- Lugs in pairs hold the two ends of a steering actuator, one pair on the frame and one on the rear axle.
- Datum: the centre of the actuator's ball eye. The eye's bolt stands upright.
- The eye is 28 mm wide between the two lugs, 38 mm across, and takes a 12 mm bolt.
- The flat steel face that carries the lug is 33 mm from the datum, and upright.
- Each pair shares up to 6 kN along the actuator. The pull can swing 20° up or down, and 20° sideways.
- Clods and stones strike it.
- Yearly need: 120.

The lug is an 8 mm plate of S355, laser-cut, with its root against the supporting face. Straight pull is easy: 3 kN on a 12 × 8 mm bearing area is 31 MPa.

The upward swing is what sizes it, since it bends the plate across its thickness. At 20° each lug takes about 1 kN, and with a lever of 33 mm that is 34 N m. A root 38 mm wide and 8 mm thick has 405 mm³, so it works at 84 MPa. The sideways swing and the straight pull add about 27.

The hole is 12.3 mm, and the plate ends 18 mm beyond its centre, leaving nearly 12 mm of steel at the tip. The two outer corners have a 16 mm radius, so little is left for stones to catch. The sides run straight down to the root at full width, where the weld needs its length. The outline is symmetrical, so any lug fits any of the four places.

CAD program (FreeCAD, mm):

```python
"""Steering lug. The origin lies on the bolt's axis in the plate's underside, which is 14 mm above the datum on an upper lug and 22 mm below it on a lower one."""

import FreeCAD as App
import Part
from FreeCAD import Vector

PLATE_T = 8
EYE_REACH = 33
EYE_BOLT = 12

plate = Part.makeBox(38, EYE_REACH + 18, PLATE_T, Vector(-19, -EYE_REACH, 0))
corners = [e for e in plate.Edges
           if e.CenterOfMass.y > 17.9 and abs(e.CenterOfMass.z - PLATE_T / 2) < 0.1]
plate = plate.makeFillet(16, corners)

hole = Part.makeCylinder((EYE_BOLT + 0.3) / 2, PLATE_T)

result = plate.cut(hole)
Part.show(result)
```
